On a large gear hobbing machine this part carries the thrust bearing of a 63 mm ball screw and the geared servo that turns it, and leads up to 80 kN of feed thrust either way into an iron wall. Measured outward from that wall, which has a 90 mm pilot bore and four M12 threads on a 220 mm circle, the bearing's housing (115 mm across, 34 mm long, six M8 screws on 94 mm) sits at 30 mm, and the gearbox's flange (142 mm square, 130 mm spigot 12 mm long, four M10 screws on 165 mm) at 210 mm. A 70 mm coupling fills the space from 98 to 188 mm, its clamping screws at 113 and 173 mm have to be turned from the side with the motor in place, and 24 lanterns are needed a year.

Wall, bearing and gearbox ask for three seats on one axis, so I join them with a round housing. At 24 a year it is cast in GJL-300 from foam patterns, without a permanent one. Spigot and foot flange are turned first. The bearing's seat faces the other way, so the lantern is then clamped with that flange against a faceplate, centred by its spigot, and bearing seat, gearbox pilot and upper face are turned in a second chucking, which keeps the screw square to the wall.

The foot flange is 30 mm thick and 250 mm across; each M12 screw takes 80/4 = 20 kN. The body is 172 mm outside and 120 mm inside, so the 115 mm bearing goes in from the motor's end. The upper flange is only 190 mm across, which leaves the M12 screws on their 220 mm circle open to a straight key.

Two opposite windows, 70 by 85 mm, open onto the coupling. The screw nearer the wall lies inside them. The other sits at their edge and needs a ball-ended key.

The part in FreeCAD (millimetres):

```python
"""Feed lantern. z = 0 is the bearing's seat, 30 mm out from the wall; +z points to the motor."""

import FreeCAD as App
import Part
from FreeCAD import Vector
from math import cos, radians, sin

PLAY = 0.05  # clearance of the spigot in the wall's pilot bore, on the diameter
LANTERN_FLOOR, LANTERN_HEIGHT, LANTERN_PILOT = 30, 180, 90
METRIC = {8: (1.25, 9), 10: (1.5, 11), 12: (1.75, 13.5)}  # pitch, clearance hole


def polar(r, angle):
    return (r * cos(radians(angle)), r * sin(radians(angle)))


def circle(d, count, start=0, z=0):
    return [Vector(*polar(d / 2, start + k * 360 / count), z) for k in range(count)]


def holes(d, depth, places):
    """Cylinders that go down from the places."""
    return [Part.makeCylinder(d / 2, depth, p, Vector(0, 0, -1)) for p in places]


def drill(d, length, grip, places):
    """Clearance holes for screws whose heads bear at the places."""
    return holes(METRIC[d][1], grip, places)


def tap_depth(d, length, grip):
    return length - grip + 3 * METRIC[d][0]


def tap(d, length, grip, places):
    """Tapped holes for screws whose heads bear at the places."""
    return holes(d, tap_depth(d, length, grip), [p - Vector(0, 0, grip) for p in places])


# thread, length, what they pass before the thread, and where their heads bear
LANTERN_SCREWS = (12, 50, LANTERN_FLOOR, circle(220, 4, 45))
THRUST_SCREWS = (8, 50, 34, circle(94, 6, z=34))
GEARBOX_SCREWS = (10, 35, 14, circle(165, 4, 45, LANTERN_HEIGHT + 14))
LANTERN_BORE, THRUST_SEAT, GEARBOX_PILOT, LANTERN_SPIGOT = 78, (115, (0, 10)), (130, (LANTERN_HEIGHT - 15, LANTERN_HEIGHT)), -LANTERN_FLOOR - 8


def feed_lantern_profile():
    """Half section in the XZ plane."""
    spigot, bore_r, seat, pilot = (LANTERN_PILOT - PLAY) / 2, LANTERN_BORE / 2, THRUST_SEAT[0] / 2, GEARBOX_PILOT[0] / 2
    nose, flange, top = LANTERN_SPIGOT, -LANTERN_FLOOR, LANTERN_HEIGHT
    neck, shoulder, r = 86, LANTERN_HEIGHT - 25, 6
    mid = r * (1 - cos(radians(45)))

    points = [(neck + r, shoulder), (95, shoulder), (95, top),
              (pilot + 1, top), (pilot, top - 1), (pilot, GEARBOX_PILOT[1][0]), (60, GEARBOX_PILOT[1][0]), (60, THRUST_SEAT[1][1]),
              (seat, THRUST_SEAT[1][1]), (seat, 0), (bore_r, 0),
              (bore_r, nose), (spigot - 1, nose), (spigot, nose + 1), (spigot, flange), (125, flange), (125, 0), (neck + r, 0)]
    edges = Part.makePolygon([Vector(x, 0, z) for x, z in points]).Edges
    edges.append(Part.Arc(Vector(neck + r, 0, 0), Vector(neck + mid, 0, mid), Vector(neck, 0, r)).toShape())
    edges.append(Part.LineSegment(Vector(neck, 0, r), Vector(neck, 0, shoulder - r)).toShape())
    edges.append(Part.Arc(Vector(neck, 0, shoulder - r), Vector(neck + mid, 0, shoulder - mid), Vector(neck + r, 0, shoulder)).toShape())
    return Part.Face(Part.Wire(edges))


def feed_lantern_casting():
    body = feed_lantern_profile().revolve(Vector(0, 0, 0), Vector(0, 0, 1), 360)
    window = Part.makeBox(70, 200, 85, Vector(-35, -100, 60))
    window = window.makeFillet(15, [e for e in window.Edges if abs(e.Length - 200) < 1e-6])
    return body.cut(window)


def make_feed_lantern():
    """Carries a feed screw's thrust bearing, and its servo on a planetary square 142 mount."""
    return feed_lantern_casting().cut(drill(*LANTERN_SCREWS) + tap(*THRUST_SCREWS) + tap(*GEARBOX_SCREWS))


result = make_feed_lantern()
Part.show(result)
```
